After each run the die of a sheet coater comes off for washing, and it must return at the same height and tilt; the bar on top of the die does this, in solvent, on 60 machines a year. From the middle of the bar's lower edge, against the lift plate, the plate offers two 6 mm pins at x ±83, z 7, standing 13 mm out, and M8 threads at x ±35.5 and ±106.5, z 10.5. Two hangers, 45 mm wide, are screwed on from below at x ±83, each with two M5 screws 24 mm apart and 11.5 mm in front of the plate; they and the die weigh 75 N, the 300 mm lip must be adjustable to 0.01 mm from end to end, and the hood's opening is 242 mm wide.

The bar has two jobs: to find its place by itself and to be clamped there. Two slots in its back drop over the plate's pins, and a fine screw above each bears on the pin. The die's own weight seats these screws, so height and tilt should return without a new setting, which is to be tested.

The screws are M4 x 0.25. Turning one by 8 degrees moves it by 0.0056 mm, which over pins 166 mm apart tilts the 300 mm lip by 0.01 mm. The slots are 6.2 mm wide, to guide sideways, but 8.2 mm high, and the bolt holes are 9 mm, so the bar can follow the screws before it is clamped.

It is milled from 304, 232 x 23 x 21 mm. The slots are 14 mm deep, 1 mm more than the pins stand out, so the bar closes on the plate. The height lets 10 mm long screws end 1 mm below the top. Counterbores 9 mm deep hide the M8 heads. The outer two set the bar's length: 228 mm would leave a wall of only 0.5 mm at the bar's ends, which can bend under the cutter or at a knock. 232 mm leaves 2.5 mm of wall, and 5 mm to the hood's opening on either side.

CAD program (build123d, mm):

```python
"""Die bar. Hangs on the lift plate's two pins by two fine screws, which set the lip parallel to the sheet; the four bolts then clamp it.
The origin is the middle of the front lower edge; the lift plate's face lies at y 23."""

import math
from functools import cache
from build123d import *

RIGHT = Vector(1, 0, 0)
BACK = Vector(0, 1, 0)
UP = Vector(0, 0, 1)
SIDES = (-1, 1)
CUT = Mode.SUBTRACT
CAP = "ISO4762"
BUTTON = "ISO7380"
SUNK = "ISO10642"
PITCH = {2.5: 0.45, 3: 0.5, 4: 0.7, 5: 0.8, 6: 1, 8: 1.25, 10: 1.5, 16: 2}
CLEARANCE = {2.5: 2.9, 3: 3.4, 4: 4.5, 5: 5.5, 6: 6.6, 8: 9}
COUNTERBORE = {2.5: 5, 3: 6, 4: 8, 5: 10, 6: 11, 8: 14}
CAP_HEAD = {2.5: (4.5, 2), 3: (5.5, 2.5), 4: (7, 3), 5: (8.5, 4), 6: (10, 5), 8: (13, 6)}  # across, key
BUTTON_HEAD = {3: (5.7, 2), 4: (7.6, 2.5), 5: (9.5, 3)}
DIE_X = -112  # middle of chuck, die and lift
LIP_Z = 393
PLATE_FACE = -13
PLATE_UNDER = 479
DIE_H = 70
DIE_TOP = LIP_Z + DIE_H
BAR_L, BAR_FACE, BAR_H, BAR_SCREW_PITCH = 232, -36, 21, 71  # the length leaves a wall of 2.5 beside the outer counterbores
HANGER_OFF = 83
HANGER_FACE = -34
HANGER_HOLES = 31
HANGER_RELIEF, HANGER_BAR_HOLES = 1, 24  # the bar's threads lie inboard of its outer counterbores
DIE_PIN_OUT = 13
DIE_PIN_H = 7
DIE_PIN_SLOT = 6.2
TILT_THREAD = 4
TILT_Y = -21.5


def about(middle, size):
    """The two ends of a size that is centred on middle."""
    return middle - size / 2, middle + size / 2


def row(middle, pitch, count):
    return [middle + pitch * (k - (count - 1) / 2) for k in range(count)]


def polar(radius, angle):
    return radius * math.cos(math.radians(angle)), radius * math.sin(math.radians(angle))


def circle_of(diameter, angles=(45, 135, 225, 315)):
    return [polar(diameter / 2, a) for a in angles]


def facing(point, way, across=None):
    """A place whose z axis points along way."""
    return Plane(origin=point, z_dir=way, x_dir=across or (BACK if abs(way.X) > 0.5 else RIGHT)).location


def boss(points, way, diameter, length, mode=Mode.ADD):
    with Locations(*[facing(p, way) for p in points]):
        Cylinder(diameter / 2, length, align=(Align.CENTER, Align.CENTER, Align.MIN), mode=mode)


def bore(points, way, diameter, depth):
    boss(points, way, diameter, depth, CUT)


def outline(*corners):
    """A sketch through corners (u, v), rounded where a radius follows."""
    with BuildSketch(mode=Mode.PRIVATE) as shape:
        Polygon(*[c[:2] for c in corners], align=None)
        for u, v, radius in (c for c in corners if len(c) == 3):
            fillet(shape.vertices().sort_by_distance((u, v, 0))[0], radius)
    return shape.sketch


def slot(start, end, width):
    a, b = Vector(start), Vector(end)
    with BuildSketch(mode=Mode.PRIVATE) as shape:
        SlotCenterPoint((a + b) / 2, b, width)
    return shape.sketch


def hexagon(flats):
    return outline(*circle_of(flats / math.cos(math.radians(30)), range(0, 360, 60)))


def octagon(u, v, bevel):
    return outline((u[0] + bevel, v[0]), (u[1] - bevel, v[0]), (u[1], v[0] + bevel), (u[1], v[1] - bevel),
                   (u[1] - bevel, v[1]), (u[0] + bevel, v[1]), (u[0], v[1] - bevel), (u[0], v[0] + bevel))


def prism(sketch, axis, span, mode=Mode.ADD):
    """Extrudes a sketch along "X" (drawn in y, z), "Y" (x, z) or "Z" (x, y)."""
    plane, way = {"X": (Plane.YZ, RIGHT), "Y": (Plane.XZ, BACK), "Z": (Plane.XY, UP)}[axis]
    extrude(Pos(way * min(span)) * (plane * sketch), amount=abs(span[1] - span[0]), dir=way, mode=mode)


def turned(*corners, mode=Mode.ADD):
    """Revolves corners (radius, z) about z."""
    revolve(Plane.XZ * outline(*corners), Axis.Z, mode=mode)


class Screws:
    """Like screws that do one job: the way their shanks point, and the seats of their heads in the machine."""

    def __init__(self, name, standard, d, length, way, seats):
        self.name, self.standard, self.d, self.length, self.way, self.seats = name, standard, d, length, way, seats

    def seen_from(self, at):
        """Seats and way in the coordinates of the piece that lies at this place."""
        plane = Plane(at)
        return [plane.to_local_coords(Vector(p)) for p in self.seats], plane.to_local_coords(plane.origin + self.way)

    def copies(self):
        return [facing(p, -self.way) * make_screw(self.standard, self.d, self.length) for p in self.seats]

    @property
    def names(self):
        return [f"{self.name}-{k + 1}" for k in range(len(self.seats))]


def clearance_holes(at, *sets):
    for screws in sets:
        seats, way = screws.seen_from(at)
        bore(seats, way, CLEARANCE[screws.d], screws.length)
        if screws.standard == SUNK:
            with Locations(*[facing(p, way) for p in seats]):
                Cone(1.12 * screws.d, screws.d / 2, 0.62 * screws.d, align=(Align.CENTER, Align.CENTER, Align.MIN), mode=CUT)


def counterbored_holes(at, *sets, deep=100):
    clearance_holes(at, *sets)
    for screws in sets:
        seats, way = screws.seen_from(at)
        bore(seats, -way, COUNTERBORE[screws.d], deep)


def tapped_holes(at, *sets, past=3):
    """Threads that run so many pitches past the screws' tips."""
    for screws in sets:
        bore(*screws.seen_from(at), screws.d, screws.length + past * PITCH[screws.d])


AT_BAR = Pos(DIE_X, BAR_FACE, PLATE_UNDER)
AT_HANGERS = [Pos(DIE_X + s * HANGER_OFF, HANGER_FACE, DIE_TOP) for s in SIDES]
HANGER_XS, HANGER_BAR_XS = ([x for at in AT_HANGERS for x in about(at.position.X, holes)] for holes in (HANGER_HOLES, HANGER_BAR_HOLES))
HANGER_BAR_SCREWS = Screws("Hanger bar screw", CAP, 5, 20, UP, [(x, (BAR_FACE + PLATE_FACE) / 2, PLATE_UNDER - 10) for x in HANGER_BAR_XS])
BAR_SCREWS = Screws("Die bar screw", CAP, 8, 25, BACK, [(x, BAR_FACE + 9, PLATE_UNDER + BAR_H / 2) for x in row(DIE_X, BAR_SCREW_PITCH, 4)])


@cache
def make_screw(standard, d, length):
    r, lead = d / 2, min(0.12 * d, 0.6)
    shank = [(0, -length), (r - lead, -length), (r, lead - length)]
    with BuildPart() as screw:
        if standard == CAP:
            (head, key), top = CAP_HEAD[d], d
            turned(*shank, (r, 0), (head / 2, 0), (head / 2, 0.9 * top), (0.45 * head, top), (0, top))
        elif standard == BUTTON:
            (head, key), top = BUTTON_HEAD[d], 0.55 * d
            with BuildSketch(Plane.XZ):
                with BuildLine():
                    Polyline((0.62 * key, top), (0, top), *shank, (r, 0), (head / 2, 0), (head / 2, 0.15 * top))
                    RadiusArc((0.62 * key, top), (head / 2, 0.15 * top), 0.55 * head)
                make_face()
            revolve(axis=Axis.Z)
        elif standard == SUNK:
            key, top = BUTTON_HEAD[d][1], 0
            turned(*shank, (r, -0.62 * d), (1.12 * d, 0), (0, 0))
        else:
            key, top = d / 2, 0
            turned(*shank, (r, 0), (0, 0))
        prism(hexagon(key), "Z", (top - d * (0.55 if standard == CAP else 0.35), top), CUT)
    return screw.part


with BuildPart() as bar:
    prism(octagon(about(0, BAR_L), (0, BAR_H), 1), "Y", (0, PLATE_FACE - BAR_FACE))
    for x in about(0, 2 * HANGER_OFF):
        prism(slot(*((x, z) for z in about(DIE_PIN_H, 2 * HANGER_RELIEF)), DIE_PIN_SLOT), "Y", (PLATE_FACE - BAR_FACE - DIE_PIN_OUT - 1, PLATE_FACE - BAR_FACE), CUT)
        bore([(x, TILT_Y - BAR_FACE, DIE_PIN_H)], UP, TILT_THREAD, BAR_H)
    counterbored_holes(AT_BAR, BAR_SCREWS)
    tapped_holes(AT_BAR, HANGER_BAR_SCREWS)

result = bar.part
```
